- Corner post of the base frame under a 720 kg winding machine; four per machine, 120 a year.
- Heights count from the post's lower end.
- Below: a foot plate 75 x 75. Its M16 levelling stud stands on the post's axis and rises 25 mm into the post.
- Above, at 645: a pad 56 x 56, centred, which carries the machine's bed.
- Two adjoining side faces each meet horizontal frame members of 60 x 60, centred at 30 and 615. Outer faces are flush.
- A side panel's seal, 8 wide, presses on one outer face, 6 to 14 mm from its edge.
- Load: during levelling two diagonal posts may carry everything, 720 x 9.81 / 2 = 3.5 kN each.
- Dry indoor workshop.

The post has to join two pairs of frame members, a foot and a pad, and carry 3.5 kN. I saw it from S235 square tube, 60 x 60 x 4 and 645 long, and weld it into the frame. Having the members' own section, it gives flush joints without any fitting.

Strength doesn't set the wall. The section is about 868 mm², so 3500 N gives 4 MPa. The pad does: it is 56 wide over a 52 opening, so it rests on 2 mm of wall at each side and leaves 2 mm outside for the weld. With a 2 mm wall it would have no seat.

The hollow also takes the end of the levelling stud. The corners have a radius of 6, so the flat face begins just where the panel's seal does. The post has no holes, and it is coated together with the welded frame.

The part in OpenSCAD (millimetres):

```openscad
// Leg.

$fn = 96;

TUBE = 60;
TUBE_WALL = 4;
TUBE_R = 6;
SILL_Z = 100;
FRAME_TOP = 745;
eps = 0.01;

module rounded_square(size, radius) {
    offset(r = radius)
        square(size - 2 * radius, center = true);
}

module square_tube(length) {
    difference() {
        linear_extrude(height = length)
            rounded_square(TUBE, TUBE_R);
        translate([0, 0, -eps])
            linear_extrude(height = length + 2 * eps)
                rounded_square(TUBE - 2 * TUBE_WALL, TUBE_R - TUBE_WALL);
    }
}

square_tube(FRAME_TOP - SILL_Z);
```
